This gear takes the elbow motor's torque to the wheel on the reducer's input. The wheel has 64 teeth, module 1.5, 20°, is 14 mm wide and runs 72 mm from your axis. Your shaft is 12 mm with a 4 mm key, 10 mm long. Between its 16 mm shoulder and the inner ring of a 12 × 28 × 8 bearing there are 25 mm to fill.

Take the shoulder as datum: the wheel's teeth lie from 9 to 23 mm. From 1 mm before the shoulder to 7 mm past it you are inside a 30 mm bore, next to a shaft seal. After that the chamber is 54 mm across.

Peak torque is 5 N m at up to 2,800 rpm, reversing all day, in grease. We need 300 a year.

The centre distance fixes the teeth: 2 × 72 / 1.5 − 64 = 32. At 5 N m the tooth load is 5 / 0.024 ≈ 208 N, and over 14 mm of face the root sees only about 27 MPa. Wear under constant reversing matters more, so the gear is 42CrMo4, turned and hobbed, with induction-hardened teeth and a ground bore.

The teeth sit straight across from the wheel's. A hub 21 mm across and 9 mm long reaches back to the shaft's shoulder and passes freely into the 30 mm bore. It gives room for an M4 set screw, a quarter turn from the keyway. On the other side an 18 mm collar, 2 mm long, meets the bearing's inner ring and keeps the teeth off its outer ring. Hub, teeth and collar add up to 25 mm, so the gear is held endways on the shaft.

The part in CadQuery (millimetres):

```python
"""Elbow pinion. z = 0 is the teeth's face on the hub's side, 9 mm past the shaft's shoulder; +z points to the bearing."""

import math
import cadquery as cq

LEAD = 0.5  # chamfer on the hub's rim
KEYS = {8: (2, 1.2, 1), 12: (4, 2.5, 1.8), 14: (5, 3, 2.3), 19: (6, 3.5, 2.8), 31.75: (6, 3.5, 2.8)}  # DIN 6885 by shaft: width, depth in shaft, in hub
BACKLASH = 0.1
ELBOW_MODULE = 1.5
ELBOW_PINION_TEETH = 32
ELBOW_FACE = 14
SHAFT_D = 12
SLEEVE_D = 21


def polar(radius, angle):
    return radius * math.cos(math.radians(angle)), radius * math.sin(math.radians(angle))


def hub_keyway(shaft, z0, z1):
    width, _, depth = KEYS[shaft]
    return cq.Workplane("XY", origin=(0, 0, z0)).box(shaft / 2 + depth, width, z1 - z0, centered=(False, True, False))


def spur(module, teeth):
    """The sketch of an involute spur gear, 20 degrees, with a tooth on +x."""
    pitch = module * teeth / 2
    base, tip, root = pitch * math.cos(math.radians(20)), pitch + module, pitch - 1.25 * module
    involute = lambda r: math.tan(math.acos(min(base / r, 1))) - math.acos(min(base / r, 1))
    half = lambda r: math.degrees((math.pi * module - BACKLASH) / (4 * pitch) + involute(pitch) - involute(r))
    middle, step = (root + tip) / 2, 360 / teeth
    sketch = cq.Workplane("XY").moveTo(*polar(root, -half(root)))
    for k in range(teeth):
        a = k * step
        if k:
            sketch = sketch.lineTo(*polar(root, a - half(root)))
        sketch = (
            sketch.threePointArc(polar(middle, a - half(middle)), polar(tip, a - half(tip)))
            .threePointArc(polar(tip, a), polar(tip, a + half(tip)))
            .threePointArc(polar(middle, a + half(middle)), polar(root, a + half(root)))
        )
    return sketch.close()


PINION_HUB = 9

hub = (
    cq.Workplane("XY", origin=(0, 0, -PINION_HUB))
    .circle(SLEEVE_D / 2)
    .extrude(PINION_HUB)
    .faces("<Z")
    .edges()
    .chamfer(LEAD)
)
collar = cq.Workplane("XY", origin=(0, 0, ELBOW_FACE)).circle(9).extrude(2)
pinion_screw = cq.Workplane("XZ", origin=(0, 0, -PINION_HUB / 2)).circle(4 / 2).extrude(-SLEEVE_D / 2)

result = (
    spur(ELBOW_MODULE, ELBOW_PINION_TEETH)
    .extrude(ELBOW_FACE)
    .union(hub)
    .union(collar)
    .faces(">Z")
    .workplane(origin=(0, 0, 0))
    .hole(SHAFT_D)
    .faces("<Z or >Z")
    .edges(cq.selectors.RadiusNthSelector(0))
    .chamfer(0.3)
    .cut(hub_keyway(SHAFT_D, -PINION_HUB, ELBOW_FACE + 2))
    .cut(pinion_screw)
)
```
